Screw actuators steer an underwater vehicle, move its hopper door and lift its pickup head. Every joint in these linkages, and the head's own hinge, needs a pin.

- Each joint has two lugs, 10 mm thick, with a gap of 21 mm and bores of 20.2 mm.
- Between them sits an eye 20 mm wide with a bore of 20.1 mm; at the two hinge joints it is 15 mm wide and bored 20.2 mm. The eye on the head actuator's rod has a slot instead, 20.1 mm wide, in which the pin slides up to 80 mm as the head rides over the bed.
- The joint must turn freely once it is fastened.
- Worst load: 25 kN across the eye, when the head catches on the bed.
- It is fitted and removed on deck with ordinary spanners, often with one side hard to see.
- Sea water and grit, with no grease.
- Eight a year.

Eight pins a year suit a lathe, and starting from hexagon bar gives each pin a head that a 30 mm spanner can hold while the nut turns. Stainless 316 needs no coating that the eye would wear off.

The shank is 19.9 mm. In double shear 25 kN gives 40 MPa. Bending is worse: 12.5 kN x 10.5 mm gives about 170 MPa, against about 205 at yield, so I don't go thinner.

The lugs measure 41 mm over their outsides and the shank 41.5 mm. The washer therefore tightens against the shank's shoulder, and the lugs keep 0.5 mm of play. An M16 end, 26 mm long, takes a washer and a lock nut. A 13 mm groove ends the thread just past the shoulder, outside the loaded length.

The part in FreeCAD (millimetres):

```python
"""Clevis pin."""

import math

import FreeCAD as App
import Part
from FreeCAD import Vector

PIN_D = 20
LUG_T = 10
LUG_GAP = 21
PIN_FLATS, PIN_CORNERS, PIN_HEAD = 30, 35, 10  # a spanner holds the pin while its nut is turned


def section(profile):
    """Half the section of a round piece, from corners (diameter, z) or (diameter, z, chamfer)."""
    points = [Vector(0, corner[0] / 2, corner[1]) for corner in profile]
    corners = []
    for k, (corner, p) in enumerate(zip(profile, points)):
        near = (points[k - 1], points[(k + 1) % len(points)])
        corners += [p + (q - p).normalize() * corner[2] for q in near] if len(corner) > 2 else [p]
    return corners


def turned(profile):
    corners = section(profile)
    face = Part.Face(Part.makePolygon(corners + corners[:1]))
    return face.revolve(Vector(0, 0, 0), Vector(0, 0, 1), 360)


PIN_GRIP, PIN_THREAD = LUG_GAP + 2 * LUG_T + 0.5, 26
PIN_PROFILE = [(0, -PIN_GRIP - PIN_THREAD), (16, -PIN_GRIP - PIN_THREAD, 1.5), (16, -PIN_GRIP - 6), (13, -PIN_GRIP - 6), (13, -PIN_GRIP - 2), (16, -PIN_GRIP - 2), (16, -PIN_GRIP),
               (PIN_D - 0.1, -PIN_GRIP, 0.5), (PIN_D - 0.1, 0), (PIN_CORNERS, 0), (PIN_CORNERS, PIN_HEAD, 2.5), (0, PIN_HEAD)]

length = PIN_GRIP + PIN_THREAD
radius = PIN_FLATS / 2 / math.cos(math.radians(30))
hexagon = [Vector(radius * math.cos(math.radians(60 * k)), radius * math.sin(math.radians(60 * k)), -length) for k in range(6)]
flats = Part.Face(Part.makePolygon(hexagon + hexagon[:1])).extrude(Vector(0, 0, 2 * length))

result = turned(PIN_PROFILE).common(flats).removeSplitter()
Part.show(result)
```
